The motor of a ball screw axis drives the screw directly. This part joins the two shafts, which pilots and dowels already hold in line.

Along the axis, with the screw's end at x = 0 and the motor toward -x:

- Screw journal: 8 mm, from x = 0 onward.
- Motor shaft: 6.35 mm, ending between x = -4.5 and -1.5; or 5 mm, ending at -0.7. The order names which.
- Motor plate at x = -17.5, bearing housing at x = 14.5. The nearest fixed part beside it is 20 mm from the axis.
- Torque 0.9 N m in both directions, with no backlash; up to 1,200 rpm.
- Each shaft must release by itself, with a hex key from the side.
- Its place along the screw must be found without measuring.

A year's need is 1,200, in both shaft sizes together.

Since the shafts are already in line, a rigid clamp does the job: one piece, no backlash and no insert to wear. It is turned from 6061-T6, 20 mm in diameter and 25 long. Both bores come from one chucking, so they share an axis. Only the motor bore changes with the order.

The 8 mm bore is 10 mm deep and ends on a step, which stops on the journal's end and sets the position. Beyond the step a 6.8 mm bore clears the tip of a long motor shaft. The motor bore grips over 10.5 to 12.5 mm.

A 0.8 mm slit runs the whole length on one side. A half cross slit at the middle separates the two clamps, so each closes on its own shaft. Each has one M2.5 screw, 6.4 mm off the axis, with its head in a counterbore. I expect slip at about 3.2 N m, which is still to be tested.

CAD program (FreeCAD, mm):

```python
"""Coupling. Rigid clamp coupling along x: the motor's bore toward -x, the screw's toward +x.

x = 0 is the coupling's middle; the screw's end, where the brief has x = 0, lies at x = 2.5 here.
"""

import FreeCAD as App
import Part
from FreeCAD import Vector

SUPPORT_X = 41                          # the bearing housing's far face; this and COUPLING_X count from the motor plate
EDGE = 0.4                              # chamfer of the outer rims
LEAD_IN = 0.4                           # chamfer of seats and bores
CLEARANCE = {2.5: 2.7, 3: 3.4, 4: 4.5}
COUNTERBORE = {2.5: 5, 3: 6, 4: 7.5}
JOURNAL_D, DRIVE_JOURNAL_L = 8, 23.5    # it leaves room for a motor shaft of 24
COUPLING_D, COUPLING_L, COUPLING_X = 20, 25, 15
NEMA23_SHAFT = 6.35
JOURNAL_IN = COUPLING_X + COUPLING_L / 2 - (SUPPORT_X - DRIVE_JOURNAL_L)    # it stops on the journal's end
SHAFT_ROOM_D = 6.8                      # clears the tip of a long motor shaft
SLIT_W = 0.8
CLAMP_X = 6.5
CLAMP_Y = 6.4
CLAMP_SEAT = 3

motor_shaft = NEMA23_SHAFT

# Half section as (x, radius), drawn on the side of the long slit
end = COUPLING_L / 2
section = [
    (-end, motor_shaft / 2 + LEAD_IN),
    (-end, COUPLING_D / 2 - EDGE),
    (-end + EDGE, COUPLING_D / 2),
    (end - EDGE, COUPLING_D / 2),
    (end, COUPLING_D / 2 - EDGE),
    (end, JOURNAL_D / 2 + LEAD_IN),
    (end - LEAD_IN, JOURNAL_D / 2),
    (end - JOURNAL_IN, JOURNAL_D / 2),
    (end - JOURNAL_IN, SHAFT_ROOM_D / 2),
    (0, SHAFT_ROOM_D / 2),
    (0, motor_shaft / 2),
    (-end + LEAD_IN, motor_shaft / 2),
]
points = [Vector(x, -r, 0) for x, r in section]
profile = Part.Face(Part.makePolygon(points + [points[0]]))
coupling = profile.revolve(Vector(0, 0, 0), Vector(1, 0, 0), 360)

# A long slit, and a half cross slit that lets each end close by itself
coupling = coupling.cut(Part.makeBox(COUPLING_L, COUPLING_D, SLIT_W,
                                     Vector(-COUPLING_L / 2, -COUPLING_D, -SLIT_W / 2)))
coupling = coupling.cut(Part.makeBox(SLIT_W, COUPLING_D, COUPLING_D,
                                     Vector(-SLIT_W / 2, -COUPLING_D / 2, 0)))

for x in (-CLAMP_X, CLAMP_X):
    coupling = coupling.cut(Part.makeCylinder(2.5 / 2, COUPLING_D, Vector(x, -CLAMP_Y, -COUPLING_D / 2)))
    coupling = coupling.cut(Part.makeCylinder(CLEARANCE[2.5] / 2, COUPLING_D, Vector(x, -CLAMP_Y, 0)))
    coupling = coupling.cut(Part.makeCylinder(COUNTERBORE[2.5] / 2, COUPLING_D, Vector(x, -CLAMP_Y, CLAMP_SEAT)))

result = coupling
Part.show(result)
```
